- Turned by a hand lever, it presses on a rail's flank and so locks a slide.
- Distances run forward from the rail's centreline. The flank is at 7.5 mm.
- The slide's block has an M6 thread from 7.5 to 18 mm, then a plain 6.1 mm bore to 30 mm.
- The axis lies 8 mm above a base plate whose front edge is at 88 mm. The lever is 45 mm long and must swing a full turn, so it has to stand clear of that edge.
- The lever's hub has an M6 thread 9 mm deep, bonded to the rod with high-strength thread locker so that it can't unscrew when the lock is released. Its grip is 27 mm in front of the hub's mouth.
- Push on the rail: 750 N. Knocks on the grip: up to 100 N sideways.

The lever can only swing in front of the base, so the hub's mouth sits at the edge, 80.5 mm from the flank. With 9 mm inside the hub, the rod is 89.5 mm long.

Knocks size it, not clamping. 100 N on the grip acts 85 mm from the block's mouth: 8,500 N mm on a 6 mm shank is 400 MPa. Plain mild steel would bend, so I take 42CrMo4 bar, bought quenched and tempered. At the lever's thread, the core sees 2,900 / 10.7 = 270 MPa.

The rail's end is threaded for 12 mm only. The plain shank behind it runs in the block's bore, where the bending is greatest. The lever's end has 11 mm of thread.

Both ends have 0.8 mm chamfers, which start the threads and keep the tip's edge off the rail. Bright bar needs no turning on its diameter; it is cut, chamfered, threaded and zinc plated.

The model, in build123d:

```python
"""Lock rod, along z: its tip on the rail's flank is z = 0, 7.5 mm in front of the rail's centreline, and z runs forward to the lever."""

from functools import cache
from build123d import *

WORK_Y = 88  # from the base's front edge to the rail's centreline
RAIL_W = 15
ROD_D = 6
ROD_IN_LEVER = 9
ROD_CHAMFER = 0.8
ROD_L = WORK_Y - RAIL_W / 2 + ROD_IN_LEVER


def rod(d, zs, at=((0, 0),), mode=Mode.ADD, on=Plane.XY):
    with Locations(*[on.location * Pos(p[0], p[1], sum(zs) / 2) for p in at]):
        Cylinder(d / 2, abs(zs[1] - zs[0]), mode=mode)


@cache
def make_lock_rod():
    with BuildPart() as lock_rod:
        rod(ROD_D, (0, ROD_L))
        chamfer(lock_rod.edges().filter_by(GeomType.CIRCLE), ROD_CHAMFER)
    return lock_rod.part


result = make_lock_rod()
```
